- Wraps the foot of a robot's vertical arm, where air and signals leave for the gripper, and keeps parts and hoses from catching there.
- Datum: the centre of the profile's lower end. The profile is 70 mm wide and 100 mm deep. Against that end lies the wrist's adapter plate, 126 mm wide and 108 mm deep.
- On the left an air block reaches 65 mm out. Its sixteen outlet fittings point left in two rows, 60 and 74 mm up, over 73.5 mm front to back; they are up to 9.8 mm in diameter. Sixteen inlet fittings point up from its top, and end 103 mm up.
- On the right a rib reaches 61 mm out, 10 to 22 mm forward of centre.
- An M16 socket sits in the front face, 14 mm right and 46 mm up.
- Guide tracks begin 160 mm up, and a tube duct ends 158 mm up.
- It enters open moulds, so it must add little depth.
- 150 a year.

The cover lies flat on the profile's front and adds only its 1.5 mm thickness to the arm's depth. Two bends turn it back along the sides.

The left side runs the arm's full depth and clears the air block by 0.5 mm. A window of 85.5 x 28 mm lets all sixteen outlet fittings through, so the gripper's tubes can be changed with the cover on. These fittings stand 17 mm out of the block, so the cover slides on from the front first; they and the gripper socket are screwed in after it, and come out before it. The right side is shorter, 55 mm: enough to shield the rib, which it clears by 1.5 mm.

It is 158 mm high, meeting the duct and staying 2 mm below the tracks. Two screws near the top hold it, and the gripper socket passes through a 17 mm hole lower down.

Sheet 5052 is light and bends well. It is laser-cut, bent and powder-coated.

CAD program (CadQuery, mm):

```python
"""Outlet cover."""

import cadquery as cq

ARM_D = 100
OUTLET_H, OUTLET_LEFT, OUTLET_RIGHT, OUTLET_SHORT = 158, -67, 64, 55
CLEAR = {3: 3.4, 4: 4.5, 5: 5.5, 6: 6.6, 8: 9, 10: 11}


def row(count, span):
    return [span * (k / (count - 1) - 0.5) for k in range(count)]


OUTLET_HOLES = [(x, OUTLET_H - 20) for x in (-16, 16)]
GRIPPER_SOCKET = (14, 46)
AIR_BLOCK = (OUTLET_LEFT, 0, 62)
AIR_PORTS, AIR_ROWS = row(8, 73.5), ((12, 21), (-2, 9))  # eight vacuum passages and eight for pressure, each row with its outlets' y and its inlets' z


def make_outlet_cover():
    t, front = 1.5, -ARM_D / 2 - 1.5
    cover = (
        cq.Workplane("XY")
        .polyline([
            (OUTLET_LEFT, ARM_D / 2),
            (OUTLET_LEFT, front),
            (OUTLET_RIGHT, front),
            (OUTLET_RIGHT, front + OUTLET_SHORT),
            (OUTLET_RIGHT - t, front + OUTLET_SHORT),
            (OUTLET_RIGHT - t, front + t),
            (OUTLET_LEFT + t, front + t),
            (OUTLET_LEFT + t, ARM_D / 2),
        ])
        .close()
        .extrude(OUTLET_H)
        .edges("|Z")
        .filter(lambda e: abs(e.Center().y - (front + t)) < 0.01)
        .fillet(t)
        .edges("|Z and <Y")
        .fillet(2 * t)
    )
    holes = (
        cq.Workplane("XZ", origin=(0, front + t, 0))
        .pushPoints(OUTLET_HOLES).circle(CLEAR[4] / 2).extrude(t)
        .pushPoints([GRIPPER_SOCKET]).circle(17 / 2).extrude(t)
    )
    low, high = AIR_ROWS[1][0] - 7, AIR_ROWS[0][0] + 7
    window = (
        cq.Workplane("YZ", origin=AIR_BLOCK)
        .center(0, (low + high) / 2)
        .rect(AIR_PORTS[-1] - AIR_PORTS[0] + 12, high - low)
        .extrude(t)
        .edges("|X").fillet(4)
    )
    return cover.cut(holes).cut(window)


result = make_outlet_cover()
```
